- Larger half of a 10 mm ball that covers the end of a toy's wire tail.
- Datum: the flat seam, at the ball's axis. The sphere's centre lies 0.9 mm inside this half.
- The other half brings a peg on the axis: 2.05 mm thick, reaching 3.6 mm past the seam, with six small ribs that measure 2.3 mm across and are meant to be crushed.
- Between the halves lies a loop of 0.6 mm wire, 3.2 mm inside and 4.4 mm outside. It sits in a recess of the other half, 0.7 mm deep, and this half must keep it there.
- Loads: shaking at 113 Hz, and a child's tug.
- The builder closes it by hand or with pliers, and has no glue.
- 20,000 each year.

Solid, this half would be nearly 6 mm thick, and the skin would sink as it cooled. I mould it in ABS with a ring-shaped hollow, 3.2 mm deep, which leaves an outer wall of about 1.1 to 1.7 mm.

In the middle of the hollow stands a socket, 4.2 mm across at its root. Its bore is 2.2 mm, so the peg's ribs are squeezed by 0.1 mm. The ribs take up small differences between mouldings, and no glue is needed. The bore is 4.2 mm deep, 0.6 mm more than the peg, so the halves meet at the seam before the peg touches bottom. A small countersink leads the peg in.

The socket ends level with the seam and is wide enough to reach over the wire loop. The loop has 0.1 mm of play under it, but can't leave its recess. Hollow and bore open at the seam, so the mould simply opens and closes.

The model, in CadQuery:

```python
"""Tail ball. The origin is the sphere's centre; the seam lies at z = 0.9, and this half below it."""

from math import radians, sqrt, tan
import cadquery as cq

BALL_D, BALL_SEAM, BALL_ROOM_D, BALL_ROOM_H = 10, 0.9, 6.6, 3.2
SOCKET_D = 4.2
SOCKET_BORE = 2.2
SOCKET_H = 4.2


def taper(height, angle):
    return height * tan(radians(angle))


floor, lean = BALL_SEAM - BALL_ROOM_H, taper(BALL_ROOM_H, 2)
rim = sqrt((BALL_D / 2) ** 2 - BALL_SEAM**2)

ball = (
    cq.Workplane("XZ")
    .moveTo(0, -BALL_D / 2)
    .threePointArc((BALL_D / 2, 0), (rim, BALL_SEAM))
    .lineTo(BALL_ROOM_D / 2, BALL_SEAM)
    .lineTo(BALL_ROOM_D / 2 - lean, floor)
    .lineTo(SOCKET_D / 2, floor)
    .lineTo(SOCKET_D / 2 - lean, BALL_SEAM)
    .lineTo(0, BALL_SEAM)
    .close()
    .revolve(360, (0, 0, 0), (0, 1, 0))
    .copyWorkplane(cq.Workplane("XY", origin=(0, 0, BALL_SEAM)))
    .pushPoints([(0, 0)])
    .cskHole(SOCKET_BORE, SOCKET_BORE + 0.2, 60, SOCKET_H)
)

result = ball
```
